A service robot salutes and greets passengers with this left hand, which need not grip but may be tugged at a fingertip with 50 N. It fits a wrist with a flat face 52 mm across and a central spigot 20 mm in diameter and 24 mm long, which has an M4 thread straight across it, square to the palm, 15 mm from that face; the palm faces the body and the thumb points forward. It must also bear 0.3 kg held 72 mm from the wrist face, must have no sharp edges where people touch it, and 12 are wanted a year.

Since nothing has to grip, palm, four fingers and thumb are one fixed piece, slightly curled towards the palm. Tough resin, printed, gives the free shape and a smooth surface for paint.

A 20.2 mm socket, 25 mm deep, takes the spigot. One M4 screw enters from the palm side and clamps about 5 mm of resin, with its head sunk below the surface.

The fingers are about 17 mm thick at the knuckle. A 50 N tug 61 mm away gives 3,050 N mm over 465 mm³, or about 7 MPa. Every finger ends in a ball of at least 7 mm radius. At the knuckles the palm's flat end alone would stand nearly 3 mm proud of the fingers with a sharp rim, so a round roll about 25 mm thick lies across them and buries it. The tug's 61 mm is taken from the roll's axis, which is on the safe side, as the fingers leave the roll nearer their tips. The rim of the screw's 8 mm hole would be sharp too, and is bevelled by about 0.5 mm. The 0.3 kg adds only 0.2 N m at the wrist.

CAD program (build123d, mm):

```python
"""Hand left."""

import math
from functools import cache
from build123d import *

X, Y, Z = Vector(1, 0, 0), Vector(0, 1, 0), Vector(0, 0, 1)
CUT = Mode.SUBTRACT
CLEAR = {3: 3.4, 4: 4.5, 5: 5.5, 6: 6.6, 8: 9}
SPIGOT_D = 20
SPIGOT_L = 24
SPIGOT_SCREW = 15
PALM_ROWS = [(0, 24, 24, 0), (-14, 21, 27, -1), (-36, 17, 35, -2), (-58, 14, 38, -1), (-72, 11, 37, 0)]  # height, half thickness, half width, y
FINGERS, FINGER_R = [(-27, 60), (-9, 66), (9, 61), (27, 48)], 8.5  # y, length
THUMB = [(-3, -16, -20, 14), (-6, -50, -46, 11), (-8, -68, -76, 9)]  # joints: x, y, z, radius
KNUCKLE_ROLL = [(-25.5, 13), (25.5, 12.8)]  # y, radius


def frame(point, way=Z, across=None):
    """A plane at a point, square to a direction."""
    way = Vector(way)
    return Plane(Vector(point), across or (X if abs(way.normalized().X) < 0.9 else Y), way)


def rod(plane, d, start, end, spot=(0, 0)):
    return Solid.make_cylinder(d / 2, abs(end - start), Plane(plane.from_local_coords((*spot, min(start, end))), plane.x_dir, plane.z_dir))


def holes(plane, spots, d, depth, sunk=0):
    """Drills the part in hand from a plane; sunk is the diameter of a 90 degree countersink."""
    tools = [rod(plane, d, -depth, 0, spot) for spot in spots]
    add(tools, mode=CUT)
    if sunk:
        add([Solid.make_cone(sunk / 2, 0, sunk / 2, Plane(plane.from_local_coords(spot), plane.x_dir, -plane.z_dir)) for spot in spots], mode=CUT)


def oval(half, front, back, n_front=2.0, n_back=2.0, mid=0, count=8):
    """Points round a section, from the middle of its back. n: 2 is an ellipse, 4 nearly square."""
    points = []
    for k in range(4 * count):
        c, s = math.cos(a := math.pi / 2 * (1 + k / count)), math.sin(a)
        n, reach = (n_back, back - mid) if s > 0 else (n_front, mid - front)
        r = (abs(c) ** n + abs(s) ** n) ** (-1 / n)
        points.append(Vector(half * r * c, mid + reach * r * s))
    return points


def loop(points, plane):
    return Wire([Edge.make_spline([plane.from_local_coords(p) for p in points], periodic=True, parameters=list(range(len(points) + 1)))])


def digit(joints):
    """A finger or thumb through joints (x, y, z, radius)."""
    parts = []
    for a, b in zip(joints, joints[1:]):
        way = Vector(b[:3]) - Vector(a[:3])
        parts.append(Solid.make_cone(a[3] - 0.3, b[3] - 0.3, way.length, frame(a[:3], way)))
    return parts + [Solid.make_sphere(r, frame((x, y, z), Y)) for x, y, z, r in joints]


@cache
def make_hand_left():
    knuckles = PALM_ROWS[-1][0] + 4
    with BuildPart() as hand:
        add(Solid.make_loft([loop(oval(thick, -wide, wide, 2 - z / 90, 2 - z / 90), frame((0, y, z))) for z, thick, wide, y in PALM_ROWS]))
        add(digit([(0, y, knuckles, r) for y, r in KNUCKLE_ROLL]))  # buries the sharp rim of the palm's end
        for y, length in FINGERS:
            add(digit([(0, y, knuckles, FINGER_R + 0.2), (-2, y, knuckles - 0.5 * length, FINGER_R), (-8, 0.95 * y, knuckles - 0.92 * length, FINGER_R - 1.5)]))
        add(digit(THUMB))
        holes(Plane.XY, [(0, 0)], SPIGOT_D + 0.2, SPIGOT_L + 1)
        seat = frame((-SPIGOT_D / 2 - 5, 0, -SPIGOT_SCREW), -X)
        holes(seat, [(0, 0)], CLEAR[4], 6)
        holes(seat.offset(20), [(0, 0)], 8, 20)
        rim = frame((-20.8, 0, -SPIGOT_SCREW), (1, 0, 0.21))  # where the screw's hole meets the palm, and parallel to it
        add(Solid.make_cone(5.7, 0, 5.7, rim.offset(-1)), mode=CUT)  # bevels the hole's rim
    return hand.part


result = make_hand_left()
```
